Each underwater crawler we build comes out a little different in weight and balance, so it is trimmed in a tank. Please design the ballast unit for that. One crawler takes 11, or 660 a year.

It has two kinds of place. In the bow, one unit lies across a room 96 mm wide, on two M3 threaded posts 52 mm apart. At the tail, up to five are stacked under each of two flat faces, 42 mm wide and 112 mm long, with two M3 threads 52 mm apart along the length. These faces are 26 mm above the ground, and stack and screw heads must stay clear of it.

One unit should change the weight by no more than 100 g, and five should give at least 400 g. At the tail the stack must also shift 9 mm fore and aft without new holes, and stay within the face. The water is sewage.

A flat plate does all of this, and laser cutting gives its whole shape in one step. Stainless 316 stands sewage and is dense enough for a thin stack.

The plate is 36 x 84 x 4 mm with 4 mm corners and weighs about 92 g, so five give 460 g. Five are 20 mm high, and with 3 mm screw heads 3 mm stays free above the ground.

Instead of round holes it has two slots 3.4 mm wide, centred 26 mm each side of the middle. They let it slide 9 mm each way on its M3 screws. At the end of its slide it still lies within a length of 102 mm, inside the 112 mm face. In the bow it leaves 6 mm at each end. One plate serves both places.

The model, in build123d:

```python
"""Trim weight."""

from build123d import *

CLEAR = {2.5: 2.9, 3: 3.4, 4: 4.5, 6: 6.6}
TRIM, TRIM_R, TRIM_SCREW, TRIM_SLIDE = (36, 84, 4), 4, 26, 9  # its slots lie so far from its middle, and let it slide so far each way
TRIM_HOLES = [(0, TRIM_SCREW), (0, -TRIM_SCREW)]

with BuildPart() as weight:
    with BuildSketch():
        RectangleRounded(*TRIM[:2], TRIM_R)
        with Locations(*TRIM_HOLES):
            SlotCenterToCenter(2 * TRIM_SLIDE, CLEAR[3], rotation=90, mode=Mode.SUBTRACT)
    extrude(amount=TRIM[2])

result = weight.part
```
